- This part holds a hollow trunnion on the elbow axis of a robot arm, across the open side of the elbow casting. It comes off when the motor behind it is changed.
- Datum: the elbow axis; x forward, z up, in mm.
- The casting offers two coplanar pads, both ahead of the axis. M5 threads: (61, 34), (61, 56), (50, -33). 4 mm dowels: (61, 45), (58, -25).
- The trunnion's flange is 78 across and sits 6 mm outside the pads. It has a 57.98 spigot, 2.5 long, and M4 threads 34 from the axis, at 0, 60, 120 and 180 degrees from straight up, round the front.
- A cable bundle leaves the trunnion's 54 mm bore to the rear; nothing may cross it behind x = -10.
- The casting's lower front corner is a curve of radius 60 about (17, 9).
- Load: 100 N across the trunnion, 25.5 mm outside its seat.
- 1,500 a year.

All the support lies ahead of the axis and the cables leave behind it, so the bridge is an open horseshoe. It ends at x = -10, and its 55 mm bore opens to the rear between two legs.

The load gives 100 x 0.0255 = 2.6 N m. If one leg took it all, at a screw hole where 6.5 mm of width is left, the stress would be 2,550 / (6.5 x 6² / 6) = 65 MPa. S235 plate, 6 mm thick, bears that more than three times over, and 6 mm is also the height that the trunnion needs.

Laser cutting gives the outline, with the lower front corner cut off at a slant to stay inside the casting's curve. The laser isn't accurate enough for the trunnion's place. The 58 mm seat, 2.7 mm deep, is therefore milled in the same set-up as the two reamed dowel holes, so the trunnion returns to the axis after each motor change.

The part in CadQuery (millimetres):

```python
"""J3 bridge, on the elbow axis. Here x is up and y is forward: the brief's z and x. z = 0 lies on the casting's pads, and the trunnion's flange sits on z = 6."""

from math import cos, radians, sin
import cadquery as cq


def swapped(points):
    return [(b, a) for a, b in points]


def polar(r, angle):
    return r * cos(radians(angle)), r * sin(radians(angle))


CLEAR = {3: 3.4, 4: 4.5, 5: 5.5, 6: 6.6, 8: 9, 10: 11}
LEAD_IN = 0.5
TIGHT = 0.02
PIN_D = 4

J3_TRUNNION_PILOT = 58
J3_TRUNNION_PCD = 68
BRIDGE_Y = 68
BRIDGE_T = 6
BRIDGE_BACK = -10
J3_TRUNNION_OD = 78
BRIDGE_TOP = BRIDGE_Y + BRIDGE_T
SPIGOT_Y = BRIDGE_Y + 3.5
J3_TRUNNION_SCREWS = [polar(J3_TRUNNION_PCD / 2, turn) for turn in (0, 60, 120, 180)]

BRIDGE_PAD = (27, 62, 55, 67, 5)
BRIDGE_SCREWS, BRIDGE_DOWELS = [(61, 34), (61, 56), (50, -33)], [(61, 45), (58, -25)]


def j3_bridge_flat():
    half, (_, high, _, ahead, _) = J3_TRUNNION_OD / 2 + 1, BRIDGE_PAD
    corners = [(-half, BRIDGE_BACK, 3), (-half, 50, 6), (-25, 65, 6), (high, ahead, 5), (high, 48, 5), (half, 26, 12), (half, BRIDGE_BACK, 3)]
    plate = cq.Workplane("XY").polyline([(u, v) for u, v, _ in corners]).close().extrude(BRIDGE_T)
    for u, v, radius in corners:
        plate = plate.edges("|Z").edges(cq.selectors.NearestToPointSelector((u, v, BRIDGE_T / 2))).fillet(radius)
    return plate.faces(">Z").workplane(origin=(0, 0, 0)).hole(J3_TRUNNION_PILOT - 3)


def seat(d, depth):
    """An H7 bore with a lead-in."""
    r = d / 2
    return (
        cq.Workplane("XZ", origin=(0, 0, BRIDGE_T))
        .polyline([(0, 0), (r + LEAD_IN, 0), (r, -LEAD_IN), (r, -depth), (0, -depth)])
        .close()
        .revolve(360, (0, 0), (0, 1))
    )


part = j3_bridge_flat().cut(seat(J3_TRUNNION_PILOT, BRIDGE_TOP - SPIGOT_Y + 0.2))

for points, d in [
    (swapped(BRIDGE_DOWELS), PIN_D + TIGHT),
    (J3_TRUNNION_SCREWS, CLEAR[4]),
    (swapped(BRIDGE_SCREWS), CLEAR[5]),
]:
    part = part.faces(">Z").workplane(origin=(0, 0, 0)).pushPoints(points).hole(d)

result = part
```
